A hydraulic power pack of about 22 kg with oil rides on the sloping back of a welded frame. The frame's back is formed by two parallel steel tubes, 60 mm wide, with their middles 200 mm apart, rising at 50 degrees. The pack's block is 130 mm across and has, between its 7 mm chamfers, a flat underside of 70 mm along the slope by 116 mm across. It must sit 87 mm off the tubes' backs. It has two M10 threads, 41 mm either side of the middle, across the slope.

Hoses and cables run up the gap between the tubes, within 70 mm of the middle and up to 20 mm above the tubes' backs. They must stay free, and there must be room to get a spanner on the bolts. Count on a sideways knock of 1 g. The frame is painted. Quantity: 20 a year.

The pack has to stand 87 mm off two tubes with hoses passing underneath, which suggests a table with two legs. One strip of 4 mm S235, 70 mm wide, is laser-cut and both legs are folded down on the brake with a 5 mm inner radius.

It is 180 mm wide outside. Each leg thus lands 86 to 90 mm from the middle, on the flat of a tube, where it is welded. The hose lane of 70 mm either side stays open, and the bolts are tightened from below in 83 mm of height.

A sideways knock of 1 g puts 108 N on each leg. Taken as a cantilever, that is 108 x 85 = 9,200 N mm on 70 x 4² / 6 = 187 mm³, or 49 MPa. Down the slope the legs are 70 mm deep and hardly feel the load.

Two 11 mm holes, 82 mm apart, take the M10 bolts.

The model, in CadQuery:

```python
"""Pack bracket."""

import cadquery as cq

SIDES = (-1, 1)  # near, far
CLEAR = {3: 3.4, 4: 4.5, 5: 5.5, 6: 6.6, 8: 9, 10: 11, 12: 13.5}
PACK_OFF = 160
PACK_BLOCK, PACK_BOLTS = (70, 130, 146), 82
BRACKET_T, BRACKET_R, BRACKET_L, BRACKET_W = 4, 5, 70, 180
BRACKET_H = PACK_OFF - PACK_BLOCK[2] / 2

inside = (
    cq.Workplane("XY")
    .box(BRACKET_W - 2 * BRACKET_T, BRACKET_L, BRACKET_H - BRACKET_T, centered=(True, True, False))
    .edges("|Y and >Z")
    .fillet(BRACKET_R)
)
bracket = (
    cq.Workplane("XY")
    .box(BRACKET_W, BRACKET_L, BRACKET_H, centered=(True, True, False))
    .edges("|Y and >Z")
    .fillet(BRACKET_R + BRACKET_T)
    .cut(inside)
    .faces(">Z")
    .workplane(origin=(0, 0, BRACKET_H))
    .pushPoints([(k * PACK_BOLTS / 2, 0) for k in SIDES])
    .hole(CLEAR[10], BRACKET_T)
)

result = bracket
```
